- Seals the 0.5 mm gap between two bearing rings: grease behind, dust in front.
- Datum: rear wall of a groove in the outer ring. The groove is 2.7 mm wide and 68.8 mm across its floor, in a bore of 66 mm. The ring's front face is at 3.5 mm.
- Running surface: the inner ring, ground and hardened, 65 mm in diameter from 0.3 mm behind the datum forward. It is pushed in from the front, led by a 30° ramp.
- The rings turn against each other at 70 rpm on average, for 7,000 h, at 0 to 40 °C.
- Drag should stay small beside a 17 N m output.
- It must stay put in the groove without glue or a metal insert.
- Quantity: 3,000 a year.

The section available is under 2 mm deep, too slim for a stock seal, so this one is moulded in nitrile rubber, 70 Shore A, which stands grease and the temperature range.

The heel is 3.0 mm high in a 2.7 mm groove. That 10% squeeze holds it, and still grips if the moulding comes out 0.2 mm low. The main lip reaches back toward the grease and presses 0.2 mm onto the track. Since the inner ring enters from the front, it wipes along the lip and doesn't fold it over. I estimate 0.2 N m of drag, to be tested, as it depends on moulding tolerance.

A short dust lip at the front is moulded to the track's 65 mm, and the bulge of the squeezed heel presses it on. The squeeze displaces 0.3 × 0.8 = 0.24 mm² of section, which over the groove's 2.7 mm moves the lip in by 0.09 mm, and the heel's oversize outside adds 0.025 mm. So it presses by about 0.11 mm, and still by 0.05 mm if the heel comes out 0.2 mm low. Were it moulded 0.25 mm clear of the track, over 0.1 mm would stay open to dust. Grease is packed between the lips at assembly, as the main lip would otherwise leave the dust lip to run dry and wear. Its drag comes on top of the 0.2 N m, and is to be tested with it. The mould parts at the main lip's rear edge, so no flash lies where it runs.

CAD program (OpenSCAD, mm):

```openscad
// Lip seal. Its heel is squeezed in the outer ring's groove; the long lip keeps the grease in, and the short one keeps dust out.
//
// z points to the front; the groove's rear wall, the brief's datum, is at z = 10.5.

$fn = 360;

OUTER_BORE = 66;
INNER_D = 65;
SEAL_D = 68.8;  // groove in the outer ring
SEAL_Z = 10.5;
SEAL_W = 2.7;
HEEL_BORE = 67.2;
HEEL_SQUEEZE = 0.05;  // against the groove's front wall
FOOT_SQUEEZE = 0.25;  // against its rear wall, so that the heel grips at the moulding's lowest size
LIP_Z = 10.8;
LIP_L = 1.7;
LIP_TIP = 0.25;
LIP_ROOT = 1;
LIP_PRESS = 0.2;  // on the inner ring's hardened track, where it drags about 0.2 N m
DUST_GAP = 0;  // of the dust lip as moulded; the heel's bulge presses it about 0.11 onto the track

// From the rear of the heel round its outside to the dust lip, down the main lip, and back under it.
module lip_seal_section() {
    track = INNER_D / 2;
    outside = SEAL_D / 2 + HEEL_SQUEEZE / 2;
    heel = HEEL_BORE / 2;
    rear = SEAL_Z - FOOT_SQUEEZE;
    front = SEAL_Z + SEAL_W + HEEL_SQUEEZE;
    lip = track - LIP_PRESS;
    valley = OUTER_BORE / 2;

    polygon([
        [outside, rear],
        [outside, front],
        [track + DUST_GAP, front],
        [track + DUST_GAP, front - LIP_TIP],
        [valley, LIP_Z + LIP_L],
        [lip, LIP_Z + LIP_TIP],
        [lip + LIP_TIP / 2, LIP_Z],
        [lip + 1.5 * LIP_TIP, LIP_Z],
        [heel - LIP_TIP, LIP_Z + LIP_L - LIP_ROOT],
        [heel, LIP_Z + LIP_L - LIP_ROOT],
        [heel, rear],
    ]);
}

rotate_extrude()
    lip_seal_section();
```
